- Job: takes an air cylinder's force into the crossbar of a rolling fork.
- Datum: the pin axis, which runs fore and aft, 25 mm below the crossbar's flat underside. The lug is welded to that underside. The tube is 30 mm deep fore and aft, and its 6 mm corner radii leave 18 mm of that flat.
- It holds a spherical bearing with an outer ring 22 mm in diameter and 7 mm wide. The bearing's ball is 10 mm wide and takes a 12 mm pin.
- The cylinder's fork end straddles it with a 12 mm slot and reaches 14 mm above the pin.
- Force: 1,131 N push, 950 N pull. Its line swings up to 32° to the side and leans about 5° fore and aft.
- Welding heat must not spoil the bearing's fit.
- Indoor use. One a year.

The slot sets the thickness. An 8 mm plate covers the 7 mm ring and leaves 2 mm a side in the fork end, as long as the ball sits in the middle. On its own the 10 mm ball can slide 1 mm to either side, and the 5° lean moves the eye's edge by 16 × sin 5° = 1.4 mm, so the eye can rub on the fork end, by 1 + 1.4 − 2 = 0.4 mm. The fork end's designer is therefore asked for a shim washer 12 × 18 × 1 mm on the pin at each side of the ball. With both shims the ball stays in the middle, and 2 − 1.4 = 0.6 mm stays free. Nothing keeps it there yet: until they are on the pin, the eye can rub. An eye of 16 mm radius leaves 5 mm round the ring: 1,131 N / (2 × 5 × 8) mm² = 14 MPa.

The swinging force also levers on the weld. Sideways it is 1,131 × sin 32° = 600 N, at 25 mm, or 15 N m. The foot therefore flares from 32 to 44 mm, for a longer weld; there this bending gives 6 MPa, and the fore-and-aft lean about 5 MPa more. Radii of 8 mm ease the flare into the neck.

The outline is laser-cut from S355, for the weld. The bearing's seat is reamed to 21.97 mm after welding, so heat cannot pull it out of round. A 0.5 mm chamfer on one side leads the ring in.

The part in FreeCAD (millimetres):

```python
"""Roll lug."""

import math

import FreeCAD as App
import Part
from FreeCAD import Vector

ROLL_PIN = (-190, -45)
FORK_TUBE = (30, 40, 4, 6)
FORK_W, FORK_H = FORK_TUBE[:2]
SWIVEL_PRESS = 0.03
LUG_SWIVEL = (22, 7, 18, 10)
LUG_R, LUG_T, LUG_L = 16, 8, -ROLL_PIN[1] - FORK_H / 2
LUG_FLARE = (44, 13)
FLARE_TOE = 4
NECK_R = 8
LEAD_IN = 0.5


def rims(part, d, keep=lambda centre: True):
    """The round edges of one diameter, for a lead-in."""
    return [edge for edge in part.Edges if isinstance(edge.Curve, Part.Circle) and abs(2 * edge.Curve.Radius - d) < 1e-6 and keep(edge.Curve.Center)]


def eye_outline(radius, width, length, swivel, flare):
    """Eye with a seat for a spherical bearing; y runs to its welded end."""
    foot, start = flare[0] / 2, length - flare[1]
    bend = math.atan2(foot - width / 2, length - FLARE_TOE - start)
    tangent = NECK_R * math.tan(bend / 2)

    flanks = []
    for side in (1, -1):
        neck_start = Vector(side * width / 2, start - tangent, 0)
        neck_mid = Vector(
            side * (width / 2 + NECK_R * (1 - math.cos(bend / 2))),
            start - tangent + NECK_R * math.sin(bend / 2),
            0,
        )
        neck_end = Vector(side * (width / 2 + tangent * math.sin(bend)), start + tangent * math.cos(bend), 0)
        toe = Vector(side * foot, length - FLARE_TOE, 0)
        flanks.append([
            Part.LineSegment(Vector(side * width / 2, 0, 0), neck_start).toShape(),
            Part.Arc(neck_start, neck_mid, neck_end).toShape(),
            Part.LineSegment(neck_end, toe).toShape(),
            Part.LineSegment(toe, Vector(side * foot, length, 0)).toShape(),
        ])
    right, left = flanks
    nose = Part.Arc(Vector(-width / 2, 0, 0), Vector(0, -radius, 0), Vector(width / 2, 0, 0)).toShape()
    end = Part.LineSegment(Vector(foot, length, 0), Vector(-foot, length, 0)).toShape()

    outline = Part.Wire([nose] + right + [end] + left[::-1])
    seat = Part.Wire([Part.makeCircle((swivel[0] - SWIVEL_PRESS) / 2)])
    return Part.makeFace([outline, seat], "Part::FaceMakerBullseye")


radius = LUG_R
width = 2 * LUG_R
length = LUG_L
thickness = LUG_T
swivel = LUG_SWIVEL
flare = LUG_FLARE

eye = eye_outline(radius, width, length, swivel, flare).extrude(Vector(0, 0, thickness))
eye = eye.makeChamfer(LEAD_IN, rims(eye, swivel[0] - SWIVEL_PRESS, lambda centre: centre.z > 1))

result = eye
Part.show(result)
```
